This is the control surface on the starboard trailing edge of a 2 m drone. Datum: the inboard end of the hinge axis; x along the axis, y aft.

- The opening is 546 mm long. Its ends run in the line of flight, 11.5 degrees off square to the axis. The wing's edge is 1.5 mm ahead of the axis.
- The wing is about 10 mm thick there; the surface ends at y 40.
- Four hinges at x 35, 190, 345 and 505, with 3 mm round shanks that reach 11 mm aft of the axis, to be glued in.
- A control horn sits underneath at x 290, held by two 2.2 mm screws from above at y 12 and 21.

It swings 30 degrees each way. The air load is about 8 N, and the hinge moment up to 0.16 N m, with that load at mid chord. Outdoors, painted; 30 a year.

The section is the same along the whole length, so a sawn strip does the job. Spruce with its grain along the span is light and takes glued hinges: 220 mm² x 539 mm at 0.45 g/cm³ is about 53 g.

The strip tapers from 9.6 mm to 1.6 at the trailing edge. Its front corners are bevelled, from 9.6 mm thick at y 3.5 to 6 at y 1.5. With the surface at 30 degrees the bevel clears the wing's edge by 1.3 mm; a square corner would leave 0.4.

The ends are cut in the line of flight, 3.5 mm short of each end of the opening, measured along the axis.

Hinge holes are 3 mm and reach y 12, which leaves 1 mm for glue past the shanks. The two horn holes are 2.4 mm, square to the sloping top, so the screw heads sit flat.

CAD program (CadQuery, mm):

```python
"""Starboard elevon, mirrored from the port one.

The origin is the inboard end of the hinge axis, with y aft and z up. The piece lies along -x: what the brief puts at x 35 is at -35 here."""

import math
import cadquery as cq

DIHEDRAL = 4
ROOT_X, TAIL_Y = 172, 218
TIP_X, TIP_TAIL = 958, 378
ELEVON_X = 424
ELEVON_CHORD = 40
ELEVON_THICK = 9.6
ELEVON_EDGE = 1.6
HINGE_GAP, END_GAP, HINGE_RISE = 1.5, 3.5, 1.2
HINGES, HINGE_D, HINGE_LEG = (35, 190, 345, 505), 3, 11  # along the hinge line
HORN_AT = 290
HORN_SCREWS = (12, 21)
TAPPING_CLEAR = 2.4
SLOPE = math.tan(math.radians(DIHEDRAL))


def mix(a, b, f):
    return a + (b - a) * f


EDGE_SWEEP = math.atan2(TIP_TAIL - TAIL_Y, TIP_X - ROOT_X)


def hinge_point(x):
    y = mix(TAIL_Y, TIP_TAIL, (x - ROOT_X) / (TIP_X - ROOT_X))
    return cq.Vector(x, y - ELEVON_CHORD / math.cos(EDGE_SWEEP), (x - ROOT_X) * SLOPE + HINGE_RISE)


HINGE_L = (hinge_point(TIP_X) - hinge_point(ELEVON_X)).Length
ELEVON_SHOULDER = HINGE_GAP + 2
ELEVON_TAPER = math.atan2((ELEVON_THICK - ELEVON_EDGE) / 2, ELEVON_CHORD - ELEVON_SHOULDER)


def elevon_half(y):
    return ELEVON_EDGE / 2 + (ELEVON_CHORD - y) * math.tan(ELEVON_TAPER)


ELEVON_SECTION = [(y, side * z) for side in (1, -1) for y, z in
                  [(HINGE_GAP, 3), (ELEVON_SHOULDER, ELEVON_THICK / 2), (ELEVON_CHORD, ELEVON_EDGE / 2)][::side]]
ELEVON_ENDS = (END_GAP, HINGE_L - END_GAP)


def make_port_elevon():
    skew = ELEVON_CHORD * math.tan(EDGE_SWEEP)
    outline = (
        cq.Workplane("XY")
        .polyline([(x + f * skew, f * ELEVON_CHORD) for x, f in zip(ELEVON_ENDS + ELEVON_ENDS[::-1], (0, 0, 1, 1))])
        .close()
        .extrude(ELEVON_THICK, both=True)
    )
    hinge_holes = (
        cq.Workplane("XZ")
        .pushPoints([(x, 0) for x in HINGES])
        .circle(HINGE_D / 2)
        .extrude(-(HINGE_LEG + 1))
    )
    elevon = (
        cq.Workplane("YZ")
        .polyline(ELEVON_SECTION)
        .close()
        .extrude(HINGE_L + skew)
        .intersect(outline)  # the ends lie in the line of flight
        .cut(hinge_holes)
    )
    for y in HORN_SCREWS:
        square_to_skin = cq.Plane(
            origin=(HORN_AT, y, elevon_half(y)),
            xDir=(1, 0, 0),
            normal=(0, math.sin(ELEVON_TAPER), math.cos(ELEVON_TAPER)),
        )
        elevon = elevon.cut(
            cq.Workplane(square_to_skin).circle(TAPPING_CLEAR / 2).extrude(1.5 * ELEVON_THICK, both=True)
        )
    return elevon


port = make_port_elevon()

result = port.mirror("YZ")
```
